Inside a servo's gearbox, this compound gear takes 0.25 N m at stall and passes it to the output wheel. It turns on a fixed 1.5 mm steel pin. Heights run from its lower end, which rests on another gear 0.05 mm below. The output wheel has 26 teeth of module 0.6, 25 degrees, shift −0.04, lies at 11.1 mm centres from 0 to 4.6 and must turn 2.6 times slower. On the other side, at 9.45 mm centres, a 10-tooth pinion of module 0.5, 25 degrees, shift +0.15, drives it from 4.6 to 8.3 at 2.8:1. A boss of the cover, 3.4 mm across, comes down round the pin to 7.9. It runs greased at up to about 250 rpm, from −15 to 70 °C; at 70 °C the controller's current limit holds the stall torque on this gear to about 0.17 N m. 100,000 are needed each year.

Two sets of teeth on one pin, at this volume, suit a single acetal moulding. It runs on steel without a bush, in a 1.56 mm bore.

The output wheel fixes the lower teeth: 10 of module 0.6, shifted by +0.4 to thicken their roots. They carry 74 N at stall, for an estimated 55 MPa against a yield of about 65 at room temperature. At 70 °C acetal yields at about 40, and the teeth hold only because the current limit keeps a stall to 38 there; that margin is thin.

The driven wheel has 28 teeth and a 3.3 mm face. It starts at 5.0 mm, so it passes 0.4 mm over the output wheel.

The cover's boss reaches below the wheel's top at 8.3 mm. The wheel is therefore recessed by 0.7 mm round the pin, which leaves 0.3 mm of play under the boss. The bore is still 7.6 mm long, which keeps the gear upright although its two meshes push at different heights.

The pinion's free tips are chamfered so that it slides into mesh from above. A small pad in the recess takes the gate.

CAD program (FreeCAD, mm):

```python
"""Third gear."""

import math
import FreeCAD as App
import Part
from FreeCAD import Vector


class Gear:
    def __init__(self, module, teeth, pressure_angle, shift, tip_d, root_d):
        self.module = module
        self.teeth = teeth
        self.pressure_angle = pressure_angle
        self.shift = shift
        self.tip_d = tip_d
        self.root_d = root_d


LEAD_IN = 0.3
BLEND_R = 0.35
WHEEL_3 = Gear(0.5, 28, 25, -0.44, 14.7, 12.45)
PINION_3 = Gear(0.6, 10, 25, 0.4, 7.6, 4.9)
ROOT_BLEND = 0.3  # height of the blend at a tooth's root, in modules
FACE_1, FACE_2, FACE_3, FACE_4, WHEEL_GAP = 1.1, 1.5, 3.3, 4.6, 0.4  # widths of the wheels and the gap between them
GEAR_1_Z = 22.5
GEAR_2_Z = GEAR_1_Z + FACE_1 + WHEEL_GAP
GEAR_3_Z = GEAR_4_Z = GEAR_2_Z + FACE_2 + WHEEL_GAP
GEARS_TOP_Z = GEAR_4_Z + FACE_4 + WHEEL_GAP + FACE_3
WEB_R = 5.2
RELIEF_3 = 0.7
GATE_3_R = 3.2
GATE_SEAT_D = 1.6
GEAR_BORE = 1.56


def spun(outline):
    """A solid of revolution about the upright axis, from corners (radius, height)."""
    points = [Vector(r, 0, z) for r, z in outline]
    section = Part.Face(Part.makePolygon(points + points[:1]))
    return section.revolve(Vector(0, 0, 0), Vector(0, 0, 1), 360)


def teeth_outline(gear, turn=0.0):
    """An involute spur gear with rounded roots; a tooth lies on +x, turned by so many pitches."""
    angle = math.radians(gear.pressure_angle)
    base, tip, root = gear.module * gear.teeth / 2 * math.cos(angle), gear.tip_d / 2, gear.root_d / 2
    foot = root + ROOT_BLEND * gear.module
    start = max(foot, base)
    radii = [start + (tip - start) * (k / 4) ** 1.5 for k in range(5)]
    pitch, edges = 2 * math.pi / gear.teeth, []

    def point(r, middle, side):
        roll = math.acos(min(base / r, 1))
        half = (math.pi / 2 + 2 * gear.shift * math.tan(angle)) / gear.teeth + math.tan(angle) - angle - math.tan(roll) + roll
        return Vector(r * math.cos(middle + side * half), r * math.sin(middle + side * half), 0)

    for k in range(gear.teeth):
        middle = (k + turn) * pitch
        for side in (-1, 1):
            flank = Part.BSplineCurve()
            flank.interpolate([point(r, middle, side) for r in radii])
            edges.append(flank.toShape())
            if foot < base:
                edges.append(Part.LineSegment(point(foot, middle, side), point(base, middle, side)).toShape())
        edges.append(Part.Arc(*(point(tip, middle, side) for side in (-1, 0, 1))).toShape())
        blend_ends = []
        for tooth, side in ((middle, 1), (middle + pitch, -1)):  # a blend from each flank down to the root circle
            flank_end = point(foot, tooth, side)
            heading = (flank_end - point(foot + 0.001, tooth, side)).normalize()
            across = Vector(side * heading.y, -side * heading.x, 0)
            blend = (foot**2 - root**2) / (2 * (root - flank_end.dot(across)))
            centre = flank_end + across * blend
            blend_end = Vector(centre).normalize() * root
            blend_middle = centre + ((flank_end + blend_end) * 0.5 - centre).normalize() * blend
            edges.append(Part.Arc(flank_end, blend_middle, blend_end).toShape())
            blend_ends.append(blend_end)
        root_middle = (blend_ends[0] + blend_ends[1]).normalize() * root
        edges.append(Part.Arc(blend_ends[0], root_middle, blend_ends[1]).toShape())
    return Part.Face(Part.Wire(Part.sortEdges(edges)[0]))


def tip_chamfer(pinion, z, way):
    """What comes off a pinion's tips at its free end z, so that they slide into mesh; the teeth run from there along way."""
    r = pinion.tip_d / 2
    return spun([(r - LEAD_IN, z), (r + LEAD_IN, z), (r + LEAD_IN, z + 2 * way * LEAD_IN)])


def gear_bore(z0, z1):
    """The running bore of a compound gear, with a lead-in at both ends."""
    r, c = GEAR_BORE / 2, LEAD_IN / 2
    return spun([(0, z0), (r + c, z0), (r, z0 + LEAD_IN), (r, z1 - LEAD_IN), (r + c, z1), (0, z1)])


height, relief = GEARS_TOP_Z - GEAR_3_Z, RELIEF_3

gear = teeth_outline(PINION_3, 0.5).extrude(Vector(0, 0, height))
gear = gear.cut(tip_chamfer(PINION_3, 0, 1))
wheel = teeth_outline(WHEEL_3).translated(Vector(0, 0, height - FACE_3)).extrude(Vector(0, 0, FACE_3))
gear = gear.fuse(wheel).removeSplitter()

recess = Part.makeCone(WEB_R - 0.6, WEB_R - 0.3, relief, Vector(0, 0, height - relief))
floor_edge = [e for e in recess.Edges if abs(e.CenterOfMass.z - (height - relief)) < 0.01]
gear = gear.cut(recess.makeFillet(BLEND_R, floor_edge))

# pad for the gate
pad = Part.makeCone(GATE_SEAT_D / 2, GATE_SEAT_D / 2 - 0.1, 2 * relief, Vector(0, GATE_3_R, height - 2 * relief))
gear = gear.fuse(pad).removeSplitter()

gear = gear.cut(gear_bore(0, height - relief))

result = gear.removeSplitter()
Part.show(result)
```
